Once the first winding of a transformer coil is on, something must hold its turns down and give the next winding a smooth bed. That is this part's whole job: the wire carries its own safety insulation.

Measure from mid-coil along the axis, and angles from the top. The winding is a single layer of 0.8 mm wire, 8.70 mm in outer radius, its 20 turns spread over the 25.4 mm between two flanges. Two of its wires rise straight outward through this part: one at 12.25 mm toward the far flange, 48° left of the top; the other at 12.25 mm toward the near flange, 35° left. The next winding must start at a radius of 9.0 or less.

It sees 130 °C and is varnished and baked at 120 °C. One per transformer, 200,000 a year.

Adhesive polyester tape does this on the winding machine, with no extra fixture, and bears the varnish bake. Three turns of 0.05 mm build 0.15 mm, so the next winding starts at 8.85 mm, inside the 9.0 limit.

The tape is 25 mm wide in a 25.4 mm space. The 0.2 mm left at each side lets it run in without climbing a flange, and its edges stick down on the end turns, which lie against the flanges.

The two rising wires each take up 11.85 to 12.65 mm from mid-coil, while the tape reaches 12.5. So its edge gives way round each wire, 0.65 mm deep. Narrower tape would avoid both notches, but at 23.7 mm it would leave the end turns loose.

CAD program (build123d, mm):

```python
"""Inner barrier. Tape over a winding; its edge gives way to the leads from below."""

from collections import namedtuple
from math import acos, degrees, radians, tan
from build123d import *

TUBE_D, WIND_W = 15.7, 25.4
BLOCK_Z = 15.5
SLOT_KNEE_Y = 15.6
SLOT_LEAN = 16
PLACES, PITCH, ROW_Y = 8, 5, 15.2
FAR, NEAR = 1, -1
WIRE_D = 0.8
BUNDLE_D = 1.5
SLEEVE_D = 2.0
MARGIN_W, MARGIN_GAP = 3, 1  # holds the secondary back from the mains pins; the primary's start rises behind it
Winding = namedtuple("Winding", "name turns d near far row pins")
WINDINGS = [
    Winding("Inner primary", 20, WIRE_D, 0, 0, FAR, [1]),  # far to near, spread so that few turns lie by the air gap
    Winding("Secondary", 5, BUNDLE_D, 3, MARGIN_W + MARGIN_GAP, NEAR, [5, 6, 7, 8]),  # 5 to 7 and 6 to 8 in hand, near to far
    Winding("Outer primary", 20, WIRE_D, 3.5, 2.5, FAR, [4]),  # the inner half's wire, uncut, near to far
    Winding("Auxiliary", 4, WIRE_D, 7, 2.5, FAR, [7, 8]),  # spread, far to near
]
INNER, SECONDARY, OUTER, AUXILIARY = WINDINGS
TAPE_W, TAPE_T = 25, 0.15  # three turns of polyester tape
CROSSOVER_ANGLE = -35  # from the top, under a free slot
BULGE_FROM, BULGE_TO = 19, 50  # the secondary's two finishes slant back over its turns
BULGE_PLACES = (7, 8)  # in both rows, the leads to these places leave from the bulge
PLAY = 0.05  # between a conductor and the wall or tape beside it
BEND_R, LEAD_Z = 1.6, 12.6  # the centre line's bends, and its height at the slot's mouth
HOOKS = {WIRE_D: [(16.3, 16.5)], BUNDLE_D: [(SLOT_KNEE_Y, 13.5), (16.8, 17.1)]}  # where it turns in its slot and toward its pin: y, z
WRAPS = {WIRE_D: (2.2, 1.2),  # round the pin, across and high: two stripped turns
         BUNDLE_D: (2.7, 2.2)}  # one turn, its strands fanned out 3 deep and 7 high
FLANGE_Y = WIND_W / 2


def place_x(place):
    return (place - (PLACES + 1) / 2) * PITCH


def slot_x(slot, y):
    """Centre line of a wire slot; slot 1.5 lies between places 1 and 2."""
    x = place_x(slot)
    return x - ((x > 0) - (x < 0)) * max(SLOT_KNEE_Y - y, 0) * tan(radians(SLOT_LEAN))


def polar(radius, angle):
    """A point of the coil's section; angles count from the top toward +x."""
    return Vector(0, radius).rotate(Axis.Z, -angle)


def floor(w):
    """Radius under a winding, away from the bulge."""
    level = WINDINGS.index(w)
    return roof(WINDINGS[level - 1]) + TAPE_T if level else TUBE_D / 2


def roof(w):
    return floor(w) + w.d + PLAY


def middle(w):
    return (floor(w) + roof(w)) / 2


def lead_d(w):
    return SLEEVE_D if w is SECONDARY else w.d


def lead_y(w):
    return FLANGE_Y - PLAY - lead_d(w) / 2


def dressed(way, row):
    with BuildLine(mode=Mode.PRIVATE) as path:
        FilletPolyline([(x, row * y, z) for x, y, z in way], radius=BEND_R)
    return Wire(path.edges())


def lead(w, place):
    """A winding's end: to the flange, out along it, up through a slot and over to its pin."""
    slot, (across, high) = max(place - 0.5, 1.5), WRAPS[w.d]
    mouth = Vector(slot_x(slot, lead_y(w)), 0, LEAD_Z)
    root = mouth.normalized() * (middle(w) + BUNDLE_D * (place in BULGE_PLACES))
    end = FLANGE_Y - (w.far if w.row == FAR else w.near)
    way = [(root.X, end, root.Z), (root.X, lead_y(w), root.Z), (mouth.X, lead_y(w), LEAD_Z),
           *[(place_x(slot), y, z) for y, z in HOOKS[w.d]],
           (place_x(place), ROW_Y + (across - w.d) / 2 - PLAY, BLOCK_Z + high / 2)]
    return dressed(way[1:] if w is INNER else way, w.row)


def crossover():
    """The primary's wire rises at the near flange, waits in a free slot while the secondary is wound, and goes on over it."""
    low, high = (polar(middle(w), CROSSOVER_ANGLE) for w in (INNER, OUTER))
    return dressed([(low.X, lead_y(INNER), low.Y), (high.X, lead_y(INNER), high.Y), (high.X, FLANGE_Y - OUTER.near, high.Y)], NEAR)


def ends(w):
    return [lead(w, place) for place in w.pins] + ([crossover()] if w is INNER else [])


def section(radius):
    """The coil's outline: round up to the secondary, above it tented over the finishes that come back."""
    side, top = middle(SECONDARY), middle(SECONDARY) + BUNDLE_D
    with BuildSketch(mode=Mode.PRIVATE) as outline:
        if radius < side:
            Circle(radius)
        else:
            flank = degrees(acos(side / top))
            with BuildLine():
                bulge = RadiusArc(polar(top, BULGE_FROM), polar(top, BULGE_TO), top)
                belly = ThreePointArc([polar(side, angle) for angle in (BULGE_TO + flank, 180, BULGE_FROM - flank)])
                Line(bulge @ 1, belly @ 0)
                Line(belly @ 1, bulge @ 0)
            make_face()
            offset(amount=radius - side)
        if radius > middle(AUXILIARY):  # its own finish makes a ridge
            crest = radius + BUNDLE_D + WIRE_D
            left, right = (polar(r, BULGE_FROM + way * degrees(acos(r / crest))) for r, way in ((radius, -1), (radius + BUNDLE_D, 1)))
            Polygon((0, 0), right, polar(crest, BULGE_FROM), left, align=None)
            fillet(outline.vertices().sort_by(Axis.Y)[-1], radius - middle(AUXILIARY))
    return outline.sketch


def layer(inside, outside, near_y, far_y):
    with BuildPart() as ring:
        with BuildSketch(Plane.XZ.offset(-far_y)):
            add(section(outside))
            add(section(inside), mode=Mode.SUBTRACT)
        extrude(amount=near_y + far_y)
    return ring.part


def cord(path, d):
    with BuildPart(mode=Mode.PRIVATE) as rod:
        with BuildSketch(Plane(path @ 0, z_dir=path % 0)):
            Circle(d / 2)
        sweep(path=path)
    return rod.part


w = INNER

with BuildPart() as tape:
    add(layer(roof(w), roof(w) + TAPE_T, TAPE_W / 2, TAPE_W / 2))  # its edges lie on the end turns
    for below in WINDINGS[:WINDINGS.index(w) + 1]:
        for path in ends(below):
            add(cord(path, lead_d(below)), mode=Mode.SUBTRACT)

result = tape.part
```
